A roller chain bends the elbow of a hand-driven manipulator through a toothed wheel fixed to the side of the elbow. Take the wheel's mounting face as zero. The chain is 05B-1, 8 mm pitch and 8.6 wide over its pins, and its middle plane lies at 5.2 mm. The ratio to the 20-tooth wheel at its other end is 1:1.

The elbow turns on a fixed 10 mm pin. A 10 × 26 × 8 ball bearing, from −1.4 to 6.6, goes between pin and wheel; the elbow has a clear hole for the part behind zero. Three M3 screws come through the elbow on a 17 mm radius, with three 4 mm dowels midway between them. The worst load is 23.6 N m, or 923 N in the chain, in both directions. Two go into each unit, 120 a year.

Backlash here would be felt in the hand, so dowels carry the torque and the screws only clamp. Each dowel takes 23.6 / (3 × 0.017) = 463 N, or 37 MPa in shear. Their holes are a press fit and are held to 0.02 mm in position, so that all three share the load.

The wheel is turned from 303 stainless, then drilled, reamed and toothed. Its 20 teeth are 2.8 mm wide and stand on a 41 mm hub, 3.8 above the mounting face. This puts them in the chain's plane and leaves 0.9 mm between the chain's pins and the elbow.

The bearing sits in the wheel's own bore, under the teeth, so the chain's pull goes almost straight into the pin. On the 17 mm radius, 2 mm of metal remains between dowel and bearing.

The model, in CadQuery:

```python
"""Elbow sprocket. Screwed and dowelled to an elbow; a bearing in its own plane takes the chain's pull."""

import math
import cadquery as cq


def sin(angle):
    return math.sin(math.radians(angle))


def cos(angle):
    return math.cos(math.radians(angle))


def polar(radius, angle, about=(0, 0)):
    return about[0] + radius * cos(angle), about[1] + radius * sin(angle)


LEAD = 0.3  # lead-in chamfer
PRESS = 0.02
SEAT_GRIP = 0.012  # of a bearing in the middle of its N7 seat
SPROCKET_BEARING = (10, 26, 8)  # in each elbow sprocket
CHAIN_PITCH = 8
TEETH, TOOTH_W, TIP_R, SEAT_R, FLANK = 20, 2.8, 27.2, 2.55, 25
CHAIN_R = CHAIN_PITCH / 2 / sin(180 / TEETH)
SPROCKET_L = 6.6
SPROCKET_HUB_R = 20.5
ELBOW_BOLTS_R = 17
ELBOW_BOLT = 3
DOWEL_D = 4
DOWEL_ANGLE = 60


def seat_d(bearing):
    return bearing[1] - SEAT_GRIP


def tooth_gap():
    seat = polar(SEAT_R, FLANK + 90, (CHAIN_R, 0))
    flare = polar(7, FLANK, seat)
    return (
        cq.Workplane("XY")
        .moveTo(*flare)
        .lineTo(*seat)
        .threePointArc((CHAIN_R - SEAT_R, 0), (seat[0], -seat[1]))
        .lineTo(flare[0], -flare[1])
        .close()
        .extrude(SPROCKET_L)
    )


def tooth_row(z):
    """The corners of a row of teeth in a sprocket's section, from below."""
    low, high = z - TOOTH_W / 2, z + TOOTH_W / 2
    return [(TIP_R - 0.5, low), (TIP_R, low + 0.5), (TIP_R, high - 0.5), (TIP_R - 0.5, high)]


bore = seat_d(SPROCKET_BEARING)
screw = ELBOW_BOLT
bolts_r = ELBOW_BOLTS_R

row = SPROCKET_L - TOOTH_W
part = (
    cq.Workplane("XZ")
    .polyline([
        (bore / 2, LEAD),
        (bore / 2 + LEAD, 0),
        (SPROCKET_HUB_R - LEAD, 0),
        (SPROCKET_HUB_R, LEAD),
        (SPROCKET_HUB_R, row),
        *tooth_row(row + TOOTH_W / 2),
        (bore / 2 + LEAD, SPROCKET_L),
        (bore / 2, SPROCKET_L - LEAD),
    ])
    .close()
    .revolve(360, (0, 0, 0), (0, 1, 0))
)

gap = tooth_gap()
for k in range(TEETH):
    part = part.cut(gap.rotate((0, 0, 0), (0, 0, 1), 360 * k / TEETH))

dowel = DOWEL_D - PRESS
part = (
    part.faces(">Z")
    .workplane(origin=(0, 0, SPROCKET_L))
    .polarArray(bolts_r, 0, 360, 3)
    .hole(screw)
    .faces(">Z")
    .workplane(origin=(0, 0, SPROCKET_L))
    .polarArray(bolts_r, DOWEL_ANGLE, 360, 3)
    .cskHole(dowel, dowel + 2 * LEAD, 90)
)

result = part
```
